In the nose of our quadcopter a flight controller, 38 mm square, stands on the metal tray and reaches 16 mm above it. I need a holder that spans it and carries the light radio parts. Datum: controller centre, top of the tray.

- Control radio, 24 x 20 mm, taped on above the controller.
- Compass, 16 mm square, taped on 47 mm ahead, away from the power leads.
- Two stick-on antennas, 36 x 7 mm, centred 54 mm out on either side and 15 mm up. One lies fore and aft and the other stands upright. Metal side plates end 35 mm out and 28 mm up, so the antennas must hang outside them.

The tray, 2 mm thick, has holes at 26 mm on each side for 2.9 x 9.5 mm tapping screws from below. The shell leaves 60 mm to each side and 42 mm of height. Everything weighs under 10 g, but it vibrates. 100 a year.

It has to be non-metallic around the antennas and reach out in three directions, so I make it in one piece of sintered PA12.

Two 7.2 mm posts stand on the tray at the given holes and leave about 3 mm beside the controller. Each has a 2.3 mm pilot, 10 mm deep, for the 7.5 mm of screw that comes through the tray. They carry a deck 2.5 mm thick with its top 34 mm up. Its cross arm passes over the side plates.

At each end hangs a cross-shaped plate, 2 mm thick and 38 mm long both ways. Either antenna position fits on either side, and the antennas end up 19 mm clear of the side plates.

The compass sits on a 20 mm pad at the end of a 10 mm wide arm. A flat arm that long would flutter, so a rib 5 mm deep runs beneath it, still 10 mm above the controller.

CAD program (FreeCAD, mm):

```python
"""Receiver bridge. It carries the control radio, holds its two antennas clear of the metal frame, and holds the compass far ahead of the power leads."""

import FreeCAD as App
import Part
from FreeCAD import Vector

WALL = 1.5
PILOT = 2.3
SHEET = 2
TRAY_Z = 113
CONTROLLER_Y = -183
BRIDGE_HALF = 26
BRIDGE_H = 34
BRIDGE_T = 2.5
COMPASS_Y, ANTENNA, ANTENNA_X, ANTENNA_Z = -230, (36, 7, 1), 54, 130
TRAY_TOP = TRAY_Z + SHEET


def both(points):
    """The points and their mirror images across x = 0."""
    return [(side * x, *rest) for x, *rest in points for side in (1, -1)]


def block(x, y, z):
    return Part.makeBox(x[1] - x[0], y[1] - y[0], z[1] - z[0], Vector(x[0], y[0], z[0]))


def rounded_plate(width, depth, radius, y):
    plate = block((-width / 2, width / 2), (y - depth / 2, y + depth / 2), top)
    upright = [e for e in plate.Edges if e.BoundBox.ZLength > BRIDGE_T / 2]
    return plate.makeFillet(radius, upright)


reach, level, long = COMPASS_Y - CONTROLLER_Y, ANTENNA_Z - TRAY_TOP, ANTENNA[0] + 2
top = (BRIDGE_H - BRIDGE_T, BRIDGE_H)

solids = [
    block((-ANTENNA_X, ANTENNA_X), (-4, 4), top),
    rounded_plate(28, 24, 5, 0),
    block((-5, 5), (reach, 0), top),
    rounded_plate(20, 20, 3, reach),
    block((-WALL / 2, WALL / 2), (reach, 0), (BRIDGE_H - 3 * BRIDGE_T, BRIDGE_H - BRIDGE_T)),
]
for start in (ANTENNA_X - 2, -ANTENNA_X):
    solids.append(block((start, start + 2), (-long / 2, long / 2), (level - 4, level + 4)))
    solids.append(block((start, start + 2), (-4, 4), (2 * level - BRIDGE_H, BRIDGE_H)))

posts = [Vector(x, y, 0) for x, y in both([(BRIDGE_HALF, 0)])]
solids += [Part.makeCylinder(3.6, BRIDGE_H - 1, p) for p in posts]
pilots = [Part.makeCylinder(PILOT / 2, 10, p) for p in posts]

bridge = solids[0].multiFuse(solids[1:]).removeSplitter()
result = bridge.cut(pilots)
Part.show(result)
```
